Please design the hollow motor shaft of a robot joint: 3,000 rpm, 1.5 N m at peak, 1,600 a year. A 19 mm tube turns inside it at 30 rpm at most. Positions are from the front face of the front bearing, minus being forward.

| Fits on the shaft | Bore | From, to |
|---|---|---|
| Front seal, in a blind seat | 22 | −34, −30 |
| Wave generator, pressed on | 23 | −28.5, −19 |
| Rear seal | 26 | −9.1, −5.1 |
| Front bearing | 30 | 0, 7 |
| Motor rotor, bonded | 40 | 10, 32 |
| Rear bearing, floating | 25 | 35.5, 42.5 |
| Brake disc, flats 22.4 apart, slides | 24 | 46.4, 59.6 |
| Encoder ring | 22 | 60, 64.5 |

The generator pushes the shaft rearward with up to about 190 N, which the front bearing has to take. The front seal is the last piece to go on from the front, unseen and lip first.

Torque hardly loads this shaft: under the generator, 1,500 / 1,020 = 1.5 MPa. What matters is that nothing scrapes a seal's track on its way to its seat. So the diameters rise from both ends toward the middle: 22, 23, 26 and 30 mm from the front, and 22, 24, 25 and 40 from the rear.

It is 42CrMo4, turned from bar, with the seal tracks and bearing seats ground. The 20 mm bore clears the tube by 0.5 mm and leaves 1 mm of wall under the front seal, and 0.2 mm at the nose's very tip, where the bore's edge is broken.

The end of the 26 mm track is the shoulder that the generator is pressed against. A groove just ahead of the front bearing, 29 mm in diameter and 1.6 wide, takes a flat snap ring that passes the rearward push to the bearing. A collar stops the rotor. Two milled flats, 22.35 mm apart, drive the brake disc. The nose ends in a 25° cone, 20.8 mm at its tip, which spreads the unseen seal's lip.

CAD program (build123d, mm):

```python
"""Large rotor shaft. z runs rearward; the front bearing's front face, from which the brief measures, lies at z = 30.5."""

import math
from dataclasses import dataclass
from build123d import *

RATIO = 101  # 100 : 1 gear, flexspline held, rigid ring driven
GEAR_EFFICIENCY = 0.7
PRESS = 0.04
BOND = 0.05
BEARING_FIT = 0.01
BEARING_BOND = 0.025
LEAD_IN = 0.5
SEAM_GAP = 1.5
SOCKET_WALL, NECK_WALL, NECK_L = 7, 2.8, 4.5
GLAND_WALL, SLIDER_L = 1.8, 2
PIN_D = 3
GASKET = 2
GASKET_SQUEEZE = 0.65
SPLINE_Z = 1
FLEX_FLANGE = 3
BALL_SECTION = 6
BALL_W = 7
SEAL_W = 4
SEAL_STOP = 1.5
BALL_RELIEF = 0.5
SEAL_LEAD, SEAL_LEAD_ANGLE = 0.6, 25  # the front seal goes on lip first, and a cone on the rotor's nose spreads it
SNAP_RINGS = {25: (1.2, 1.75, 0.4), 30: (1.5, 2.3, 0.5)}  # WR rings by shaft: thickness, radial width, depth of the groove
SNAP_PLAY, SNAP_LAND = 0.1, 3  # the land ahead of a groove, in depths of the groove
WAVE_T = 1.5
CORD = 1
BELL_SCREW = 30
GRIP = 6
HUB_FLAT = 0.8
SPACER = 4
CODE_H = 4.5
CODE_CLEAR = 1
CODE_GAP = 0.5
READER_H = 7
BELL_TOP_D = 61
BELL_T = 4
BELL_LIP = 1.5
TAIL_W = 4
TAIL_LIP = 0.8
TAIL_FLOAT = 0.6
BOARD_T = 1.6


@dataclass(eq=False)
class JointSize:
    """One size of servo joint. z runs from the housing's mouth to its cap, x toward its branch."""
    name: str
    seam: float  # diameter at the turning seam
    barrel: float
    crown: float  # diameter at the cap's top
    length: float
    branch_z: float
    rim_z: float
    band: float
    seam_screws: tuple  # thread, count
    gear: int  # frame size: pitch circle in tenths of an inch
    gear_d: float
    gear_screws: tuple  # count, length
    spline: tuple  # rigid ring: diameter, width, bolt circle, screws
    main_w: float  # crossed roller bearing
    plate_t: float
    shaft: float
    tube: float
    bundle: float  # the sleeved bus inside it
    motor: tuple  # diameter, stack, end winding, stator bore, rotor bore
    motor_rating: tuple  # N m, A
    brake: tuple  # diameter, length, N m, bolt circle
    torque: tuple  # the gear's limits: average load and repeated peak, N m
    grams: dict

    def __post_init__(self):
        self.socket_d, self.socket_l, self.bore = self.seam - 2 * SOCKET_WALL, self.band + 2, self.seam - 7
        self.neck_d, self.gland_d, self.gland_l = self.socket_d + 2 * NECK_WALL, self.seam - 2 * GLAND_WALL, SLIDER_L + GASKET - GASKET_SQUEEZE
        self.pitch_d, self.gear_pcd = round(self.gear * 2.54, 1), self.gear_d - 6
        self.spline_d, self.spline_w, self.spline_pcd, self.spline_n = self.spline
        self.stator_d, self.stack, self.winding, self.gap_d, self.rotor_bore = self.motor
        self.cartridge_d, self.ball_d = self.gear_pcd - 6, self.shaft + 2 * BALL_SECTION
        self.rated = min(self.torque[0], math.floor(self.motor_rating[0] * RATIO * GEAR_EFFICIENCY))  # what gear and motor both bear without end
        self.brake_pcd = self.brake[3]
        self.nose_d, self.cam_bore = self.shaft - 3, self.shaft - 2  # each seal's track lies below the seat behind it
        self.track_d, self.front_d = self.shaft + 1, self.shaft + 5  # the rear track's end is the wave generator's shoulder
        self.snap_t, self.snap_w, self.snap_depth = SNAP_RINGS[self.front_d]
        self.groove_d = self.front_d - 2 * self.snap_depth
        self.hub_bore, self.motor_code_bore = self.shaft - 1, self.shaft - 3
        self.hub_flats = self.hub_bore - 2 * HUB_FLAT
        self.output_code_bore, self.tail_d, self.tube_bore = self.tube - 1, self.tube - 2, self.tube - 4
        self.cords = round((self.pitch_d + self.spline_pcd - 3.5) / 2) - CORD, self.spline_d + 5  # bores of the front and rear O-ring
        self.bell_d, self.bell_top_d = self.cartridge_d + 2 * BELL_LIP, max(BELL_TOP_D, self.brake_pcd + 8)
        self.flange_z = -SEAM_GAP - self.socket_l
        self.seam_z = -SEAM_GAP - self.band / 2
        self.neck_z = NECK_L - SEAM_GAP
        self.notch = self.neck_z - self.seam_z + PIN_D / 2 + 0.5
        self.main_z = SPLINE_Z + self.spline_w
        self.flex_z = self.main_z + self.main_w
        self.plate_z = self.flex_z + FLEX_FLANGE
        self.cartridge_z = self.plate_z + self.plate_t
        self.ledge_z = self.cartridge_z + self.plate_t
        self.front_ball_z = self.plate_z + 1
        self.groove_z = self.front_ball_z - self.snap_t - SNAP_PLAY
        self.journal_z = self.groove_z - SNAP_LAND * self.snap_depth
        self.seal_z = self.journal_z - BALL_RELIEF - SEAL_STOP
        self.stack_z = self.plate_z + 13
        self.lead_z = self.stack_z + self.stack + 2
        self.wall_z = self.stack_z + self.stack + self.winding + 1.5
        self.rear_ball_z = self.wall_z - 1
        self.brake_z = self.rear_ball_z + BALL_W + WAVE_T + 1
        self.back_z = self.brake_z + self.brake[1]
        self.motor_code_z = self.back_z + CODE_CLEAR
        self.output_code_z = self.motor_code_z + CODE_H + CODE_CLEAR
        self.reader_z = self.motor_code_z + CODE_H + CODE_GAP
        self.roof_z = self.reader_z + READER_H
        self.tail_ball_z = self.roof_z + TAIL_LIP + TAIL_FLOAT
        self.tail_z = self.tail_ball_z + TAIL_W
        self.bell_z = self.roof_z + BELL_T
        self.bell_screw_z = self.brake_z + BELL_SCREW - GRIP
        self.board_z = self.bell_z + SPACER
        self.post_z = self.board_z + BOARD_T


LARGE = JointSize("Large", seam=98, barrel=102, crown=88, length=143, branch_z=62, rim_z=95, band=10, seam_screws=(4, 12),
                  gear=20, gear_d=90, gear_screws=(12, 35), spline=(70, 8.5, 62, 12), main_w=17, plate_t=4, shaft=25, tube=19, bundle=6.6,
                  motor=(70, 18, 5, 51, 40), motor_rating=(1.25, 8.2), brake=(71, 14, 1.2, 59), torque=(64, 107),
                  grams=dict(flexspline=75, ring=110, generator=65, outer=295, inner=215, stack=161, windings=110, rotor=113, brake=290, disc=40, snap=2.5, codes=(18, 10)))
SECTION = Plane(origin=(0, 0, 0), x_dir=(-1, 0, 0), z_dir=(0, 1, 0))  # radius across, z up
CUT = Mode.SUBTRACT


def tan(angle):
    return math.tan(math.radians(angle))


def broken(points):
    """A turned outline (r, z); a third number breaks that corner by so much."""
    out = []
    for before, here, after in zip([points[-1], *points], points, [*points[1:], points[0]]):
        if len(here) == 2:
            out.append(here)
            continue
        for other in (before, after):
            share = here[2] / math.dist(here[:2], other[:2])
            out.append((here[0] + (other[0] - here[0]) * share, here[1] + (other[1] - here[1]) * share))
    return out


def profile(points):
    with BuildSketch(SECTION) as sketch:
        with BuildLine():
            Polyline(*broken(points), close=True)
        make_face()
    return sketch.sketch


def ring_outline(bore, outside, z0, z1):
    return [(bore / 2, z0), (outside / 2, z0), (outside / 2, z1), (bore / 2, z1)]


def rotor_seats(s):
    """Diameter, start and end of the front seal's track, the wave generator's seat, the rear seal's track and the two journals."""
    cam = SPLINE_Z + 0.5
    return [(s.nose_d, SPLINE_Z - SEAL_W, cam), (s.cam_bore + PRESS, cam, s.main_z + 2), (s.track_d, s.main_z + 2, s.journal_z),
            (s.front_d + BEARING_FIT, s.journal_z, s.front_ball_z + BALL_W), (s.shaft + BEARING_FIT, s.rear_ball_z, s.brake_z + 1)]


def rotor_shaft_outline(s, stock=0):
    (nose_d, tip, cam), *ahead, (size, _, hub_z) = rotor_seats(s)
    bore, journal, hub, tail = (s.tube + 1) / 2, size / 2 + stock, (s.hub_bore - BOND) / 2, (s.motor_code_bore - BEARING_BOND) / 2
    shoulder, seat, collar = s.shaft / 2 + 1.5, (s.rotor_bore - BOND) / 2, s.rotor_bore / 2 + 1.5
    abutment, front, end = s.front_d / 2 + 1.2, s.front_ball_z + BALL_W, s.motor_code_z + CODE_H
    steps = [corner for d, z0, z1 in ahead for corner in ((d / 2 + stock, z0, 0.2), (d / 2 + stock, z1))]
    nose = [(nose_d / 2 - SEAL_LEAD, tip), (nose_d / 2 + stock, tip + (SEAL_LEAD + stock) / tan(SEAL_LEAD_ANGLE)), (nose_d / 2 + stock, cam)]
    return [(bore, tip, 0.2), *nose, *steps, (abutment, front), (abutment, front + 1), (collar, front + 1, 0.3), (collar, s.stack_z - 2),
            (seat, s.stack_z - 2), (seat, s.stack_z + s.stack + 2, LEAD_IN), (shoulder, s.stack_z + s.stack + 2), (shoulder, s.rear_ball_z),
            (journal, s.rear_ball_z), (journal, hub_z, 0.2), (hub, hub_z), (hub, s.motor_code_z, 0.2), (tail, s.motor_code_z), (tail, end, 0.3), (bore, end, 0.3)]


s = LARGE

with BuildPart() as part:
    revolve(profile(rotor_shaft_outline(s)), Axis.Z)
    revolve(profile(ring_outline(s.groove_d, s.front_d + 1, s.groove_z, s.front_ball_z)), Axis.Z, mode=CUT)
    with Locations((0, 0, s.brake_z + 1)):
        with PolarLocations((s.hub_flats - BOND) / 2, 2, 90):
            Box(2, s.shaft, s.brake[1], align=(Align.MIN, Align.CENTER, Align.MIN), mode=CUT)

result = part.part
```
